- One sheet of a servo motor's stator tooth. Twelve 30° segments are wound separately, then closed into a ring and laser welded down the outside of the joints.
- 87 of these and one end sheet make a 44 mm stack, which should leave the tool in one piece. 62.6 million a year.
- From the shaft axis: bore 42.5 mm, outside 74.08 mm for a shrunk housing.
- The rotor has ten poles and turns at up to 6,000 rpm, so the flux alternates at 500 Hz.
- Each tooth carries 50 turns of 0.71 mm wire over a 0.25 mm film liner.
- A moulded end cap plugs in with a 1.65 mm peg, pressed into a 1.6 mm hole 33.9 mm from the axis on the tooth's centre line.
- A 2.5 mm dowel in the housing clocks the ring at the back of one tooth. It enters at 15° to that tooth's centre line, so its groove must be wider than the dowel.

At 500 Hz the core must be thin and insulated sheet, so I take 0.5 mm coated M400-50A: 88 sheets make 44 mm. A high-speed press makes them, and each sheet's two lanced Vs are pressed into its neighbour. The Vs lie along the tooth, in line with the flux.

The tooth is 6.2 mm wide. Its tip widens to 8.4 mm, which holds the coil's inner side and leaves a 2.8 mm gap to the next tip. The slot floor is straight and square to the tooth, so the wire layers end evenly there.

Each joint has a round nose on one side and a recess on the other, 0.03 mm larger in radius, so the segments find each other when the ring closes. Notches of 0.5 mm radius outside take the weld. They leave about 2.6 mm of yoke at the joint, less than half a tooth's width, so the flux is dense there. Every tooth has the 2.9 mm dowel groove, so one die serves all twelve.

The model, in build123d:

```python
"""Stator lamination."""

import math
from build123d import *

FRAME = 80
HALF = FRAME / 2
BOND = 0.03  # the nose's radius is so much smaller than its recess's
STATOR_BORE = 74
SHRINK_GRIP = 0.08  # on the stator: 75 MPa in the wall when cold; when hot, the retaining compound and the potting carry the torque
SLOTS = 12
SHEET_T = 0.5
STATOR_ID, TOOTH_W, TIP_W, TIP_BACK, YOKE_FACE = 42.5, 6.2, 8.4, 22.2, 32.7  # the front bearing passes through this bore
NOSE_R, NOSE_AT, SEAM_R, STAMP_R = 0.6, 35.2, 0.5, 0.25
BACK_GROOVE_W = 2.9
BACK_GROOVE_DEPTH = 1.2
INTERLOCK_L, INTERLOCK_W, INTERLOCK_H, TOOTH_INTERLOCKS = 3, 1, 0.3, ((24.5, 0, 0), (30, 0, 0))  # by these the die presses each sheet into the next: x, y and angle
CAP_PEG_D = 1.6
TERMINAL_AT = 33.9


def polar(radius, angle):
    return radius * math.cos(math.radians(angle)), radius * math.sin(math.radians(angle))


HALF_SLOT = 180 / SLOTS


def interlock():
    """A flat V, lanced along both sides. It grips by its flanks, and is free along its length."""
    with BuildPart() as ridge:
        with BuildSketch(Plane.XZ):
            Trapezoid(INTERLOCK_L, INTERLOCK_H, 45, align=(Align.CENTER, Align.MIN))
        extrude(amount=INTERLOCK_W / 2, both=True)
    return ridge.part


def stator_outline():
    """One tooth with its piece of the yoke; the tooth lies along X."""
    back = STATOR_BORE / 2
    with BuildSketch() as blank:
        Polygon((0, 0), polar(STATOR_BORE, -HALF_SLOT), polar(STATOR_BORE, HALF_SLOT), align=None)
        Circle(back + SHRINK_GRIP / 2, mode=Mode.INTERSECT)
        Circle(STATOR_ID / 2, mode=Mode.SUBTRACT)
        slot = [(0, TIP_W / 2), (TIP_BACK, TIP_W / 2), (TIP_BACK, TOOTH_W / 2), (YOKE_FACE, TOOTH_W / 2), (YOKE_FACE, HALF), (0, HALF)]
        Polygon(*slot, align=None, mode=Mode.SUBTRACT)
        Polygon(*[(x, -y) for x, y in reversed(slot)], align=None, mode=Mode.SUBTRACT)
        fillet([v for v in blank.vertices() if v.X < YOKE_FACE - 1 and abs(v.Y) > TOOTH_W / 2 + 0.1], STAMP_R)
        with Locations(polar(NOSE_AT, HALF_SLOT)):
            Circle(NOSE_R - BOND)
        with Locations(polar(NOSE_AT, -HALF_SLOT)):
            Circle(NOSE_R, mode=Mode.SUBTRACT)
        with Locations(polar(back, HALF_SLOT), polar(back, -HALF_SLOT)):
            Circle(SEAM_R, mode=Mode.SUBTRACT)  # the laser seams that close the ring lie in these notches
        with Locations((back, 0)):
            RectangleRounded(2 * BACK_GROOVE_DEPTH, BACK_GROOVE_W, STAMP_R, mode=Mode.SUBTRACT)
        with Locations((TERMINAL_AT, 0)):
            Circle(CAP_PEG_D / 2, mode=Mode.SUBTRACT)
    return blank.sketch


sketch = stator_outline()
places = TOOTH_INTERLOCKS

with BuildPart() as sheet:
    extrude(sketch, amount=SHEET_T, dir=(0, 0, 1))
    with Locations(*[Location((x, y), angle) for x, y, angle in places]):
        add(interlock(), mode=Mode.SUBTRACT)
        with Locations((0, 0, SHEET_T)):
            add(interlock())

result = sheet.part
```
